The last tilting link of a welding robot hangs in a fork and holds the motor that spins the tool. The datum is where the tilt and spin axes cross.

- The fork is 82 mm wide inside.
- On one side a reducer drives it: a flat output, 44 mm across, 37 mm out, with seven M5 threads and a 4 mm pin place on a 34 mm circle. The reducer goes into the fork from outside, after the head, and is closed on its outer side, so screws can only come from the head's side.
- On the other side it turns on a 45 x 58 x 7 mm ball bearing, 32 to 39 mm out. The bearing's hollow trunnion goes in from outside, after the screws to the tilt reducer; until then the fork has an open 48 mm hole there.
- In front, a spin reducer seats 47 mm ahead: 56 mm pilot, M5 screws at ±32.5 mm both ways.
- Its motor is 40 mm square and seats 36 mm ahead: 30 mm pilot, four M4 on 46 mm. Two leads run beside it and out through the bearing. A cap closes over its rear end, on two M4 screws 70 mm apart.
- A 6 x 60 mm guide pin is pressed 10 mm deep into the right side, seen from behind with the tilt reducer below. It sits 41 mm ahead and 25 mm toward that reducer.
- At zero tilt the head points straight out of the fork, and a 3 mm gauge blade must fit a slot in its bearing side and one in the tip of the fork's arm there.
- Peak tilt torque is 51 N m.
- 500 a year.

The screws to the tilt reducer decide the layout. They must go in from inside, before the motor does. So a 44 mm way runs from the bearing seat right across the head to a flat 7 mm web, and a driver reaches all seven screws through it. At 6 kN each and friction of 0.15 they hold 7 x 6,000 x 0.15 x 0.017 = 107 N m, twice the peak.

The motor then enters from the rear through a 58 mm bore, which leaves room beside it for the leads.

The body is A356 aluminium, sand-cast over a core and milled from five sides. It is 92 mm by 78 mm, 2 mm clear of the fork on each side, and 85 mm long. The bearing seat is bored 0.012 mm under 58 mm, so the outer ring is pressed in. The rear face has two M4 threads for a cap over the motor's end.

CAD program (CadQuery, mm):

```python
"""Wrist head."""

from math import radians, tan
import cadquery as cq

DRAFT = 1.2  # sand castings
SEAT_FIT = 0.012
ZERO_SLOT = (3, 2)  # wide, deep: at an axis's zero a 3 mm gauge blade enters the slots on both sides of the joint
PITCH = {4: 0.7, 5: 0.8}
CLEARANCE = {5: 5.5}
DRILL_POINT = 140

MOTOR_PILOT, MOTOR_BOLT_CIRCLE, MOTOR_SCREW = 30, 46, 4
CORNERS = [(1, 1), (-1, 1), (-1, -1), (1, -1)]
J5_OUTPUT = 44
J5_OUTPUT_CIRCLE = 34
J5_OUTPUT_FACE = 37
J5_BEARING = (45, 58, 7)
J5_BEARING_AT = 32
HEAD_SIZE = (92, 79)
HEAD_FRONT = 47
HEAD_REAR = -38
HEAD_BORE = 58
J6_MOTOR_FACE = 36
HEAD_SIDE = 39
HEAD_WEB = 7
J6_PILOT = 56
J6_SCREW_SPOTS, CAP_SCREW_SPOTS = [(a * 32.5, b * 32.5) for a, b in CORNERS], [(35, 0), (-35, 0)]


def revolved(profile):
    """A profile of (radius, height) turned about the Z axis."""
    return cq.Workplane("XZ").polyline(profile).close().revolve(360, (0, 0, 0), (0, 1, 0)).val()


def bore(d, depth, lead):
    """A round seat below z = 0, with a lead at its mouth."""
    r = d / 2
    return revolved([(0, -depth), (r, -depth), (r, -lead), (r + lead, 0), (0, 0)])


def blind_hole(d, depth, drill, drilled, sink=()):
    """A tapped or reamed hole below z = 0. sink: spot face diameter, height above the hole."""
    r = d / 2
    profile = [
        (0, -drilled - drill / 2 / tan(radians(DRILL_POINT / 2))),
        (drill / 2, -drilled),
        (drill / 2, -depth),
        (r, -depth),
        (r, 0),
    ]
    if sink:
        profile += [(sink[0] / 2, 0), (sink[0] / 2, sink[1] + 1), (0, sink[1] + 1)]
    else:
        profile += [(0, 0)]
    return revolved(profile)


def tapped_hole(d, depth):
    return blind_hole(d, depth, d - PITCH[d], depth + 2 * PITCH[d])


def machine(body, plane, tool, points=((0, 0),)):
    """Cuts a seat or hole into the body at points on a face."""
    return body.copyWorkplane(plane).pushPoints(list(points)).cutEach(lambda loc: tool.moved(loc), True)


# faces
front = cq.Workplane("XY", origin=(0, 0, HEAD_FRONT))
motor_face = cq.Workplane("XY", origin=(0, 0, HEAD_FRONT - 2))
rear = cq.Workplane("YX", origin=(0, 0, HEAD_REAR))
output_side = cq.Workplane("XZ", origin=(0, -HEAD_SIDE, 0))
output_face = cq.Workplane("XZ", origin=(0, -J5_OUTPUT_FACE, 0))
bearing_side = cq.Workplane("ZX", origin=(0, HEAD_SIDE, 0))

# body: narrows by the draft to both sides of its parting plane
section = cq.Sketch().rect(*HEAD_SIZE).vertices().fillet(9)
upper = cq.Workplane("XY").placeSketch(section).extrude(HEAD_FRONT, taper=DRAFT)
lower = cq.Workplane("XY").placeSketch(section).extrude(-HEAD_REAR, taper=DRAFT).mirror("XY")
head = upper.union(lower)

# sides
head = head.intersect(cq.Workplane("XY").box(120, 2 * HEAD_SIDE, 120))

# reducer pilot and motor seat
motor_wall = HEAD_FRONT - 2 - J6_MOTOR_FACE
head = machine(head, front, bore(J6_PILOT, 2, 0.3))
head = machine(head, motor_face, bore(MOTOR_PILOT, motor_wall, 0.5))
head = (
    head.copyWorkplane(motor_face)
    .polarArray(MOTOR_BOLT_CIRCLE / 2, 45, 360, 4)
    .circle(MOTOR_SCREW / 2)
    .cutBlind(-motor_wall)
)

# reducer screws and cap screws
head = machine(head, front, tapped_hole(5, 11), J6_SCREW_SPOTS)
head = machine(head, rear, tapped_hole(4, 10), [(y, x) for x, y in CAP_SCREW_SPOTS])

# motor room
head = head.copyWorkplane(rear).circle(HEAD_BORE / 2).cutBlind(-(J6_MOTOR_FACE - HEAD_REAR))

# output pilot, screw way, cable way and J5 bearing
head = machine(head, output_side, bore(J5_OUTPUT, HEAD_SIDE - J5_OUTPUT_FACE, 0.3))
head = (
    head.copyWorkplane(bearing_side)
    .circle(J5_OUTPUT / 2)
    .cutBlind(-(HEAD_SIDE + J5_OUTPUT_FACE - HEAD_WEB))
)
head = head.copyWorkplane(bearing_side).circle((J5_BEARING[1] - 4) / 2).cutBlind(-20)
head = machine(head, bearing_side, bore(J5_BEARING[1] - SEAT_FIT, HEAD_SIDE - J5_BEARING_AT, 0.5))

# output screws; the eighth place takes the dowel
head = (
    head.copyWorkplane(output_face)
    .polarArray(J5_OUTPUT_CIRCLE / 2, 135, 270, 7)
    .circle(CLEARANCE[5] / 2)
    .cutBlind(-HEAD_WEB)
)
head = (
    head.copyWorkplane(output_face)
    .pushPoints([(0, J5_OUTPUT_CIRCLE / 2)])
    .circle(4 / 2)
    .cutBlind(-HEAD_WEB)
)

# zero slot
wide, deep = ZERO_SLOT
head = (
    head.copyWorkplane(cq.Workplane("ZX", origin=(0, HEAD_SIDE, HEAD_FRONT + 2 - 12 / 2)))
    .pushPoints([(0, 0)])
    .slot2D(12 + wide, wide)
    .cutBlind(-deep)
)

# guide pin
head = machine(
    head,
    cq.Workplane("ZY", origin=(-44.5, -25, 41)),
    blind_hole(5.98, 10, 5.8, 10.8, sink=(10, 1)),
)

result = head
```
